Behind an oven door's flat 1.21 mm steel liner floats a thick glass in a tray 273.4 mm square, which needs a surround that covers its edges and holds the pane back if its bond lets go. Take the liner's rear face and the window's centre as datum. The glass is 268 mm square, and its rear face comes up to 40.8 mm behind the liner. A chamber gasket 245 mm square must reach the glass from behind. With the door shut, all this enters a cabinet recess 293 mm square, whose floor lies 44.8 mm behind the liner. The door swings about an upright axis 222 mm to one side and 6.3 mm behind the liner. The yearly number is 600.

The surround has to fit between a moving tray and a recess that it swings out of. A shallow pan, laser-cut and folded from 1.21 mm DC01, is 280 mm square outside. That leaves 2 mm round the tray and 6.5 mm to the recess. On opening, the far rear corner swings outward by less than 2 mm, so it clears.

Depth is tight: 42.5 mm puts the inside of the lip 0.5 mm behind the glass at its furthest, and the outside 2.3 mm short of the recess floor.

The 256 mm opening passes the gasket with 5.5 mm to spare all round, yet overlaps the glass by 6 mm on each side, so a pane that comes loose stays in. The walls are welded to the liner, and both are powder coated together.

The model, in OpenSCAD:

```openscad
// Glass box. Shrouds the glass; its lip lies on z = 0 and its walls are welded to the liner.

$fn = 96;
eps = 0.01;

SHEET = 1.21;
CORNER_GAP = 0.2;
CORNER_RELIEF = 0.8;
DOOR_T = 51;
LINER_FACE = DOOR_T + SHEET;
BOX = 280;
BOX_OPENING = 256;
BOX_END = 94.7;


// A rectangle on y = 0 with its two lower corners rounded.
module trough(wide, deep, r) {
    hull() {
        for (x = [-1, 1])
            translate([x * (wide / 2 - r), r]) circle(r);
        translate([-wide / 2, r]) square([wide, deep - r]);
    }
}

// Section of a U that opens toward +y.
module channel(wide, deep, t) {
    difference() {
        trough(wide, deep, 2 * t);
        translate([0, t]) trough(wide - 2 * t, deep - t + eps, t);
    }
}

// A channel along z, whose bends stop short of the corners.
module folded(across, along, wall, depth, t) {
    bend = 2 * t;
    relief = bend + CORNER_RELIEF;
    difference() {
        linear_extrude(wall, center = true) channel(across, depth, t);
        for (k = [0, 1])
            mirror([0, 0, k])
                translate([-across / 2 - eps, -eps, along / 2 - relief])
                    cube([across + 2 * eps, bend + eps, relief + eps]);
    }
}

// A sheet on z = 0 with four walls folded up and closed corners with reliefs.
module pan(length, width, depth, t, gap = CORNER_GAP) {
    short = 2 * (t + gap);
    rotate([90, 0, 0]) folded(length, width, width - short, depth, t);
    rotate([90, 0, 90]) folded(width, length, length, depth, t);
}


difference() {
    pan(BOX, BOX, BOX_END - LINER_FACE, SHEET);
    translate([0, 0, -eps])
        linear_extrude(SHEET + 2 * eps)
            offset(r = 1) square(BOX_OPENING - 2, center = true);
}
```
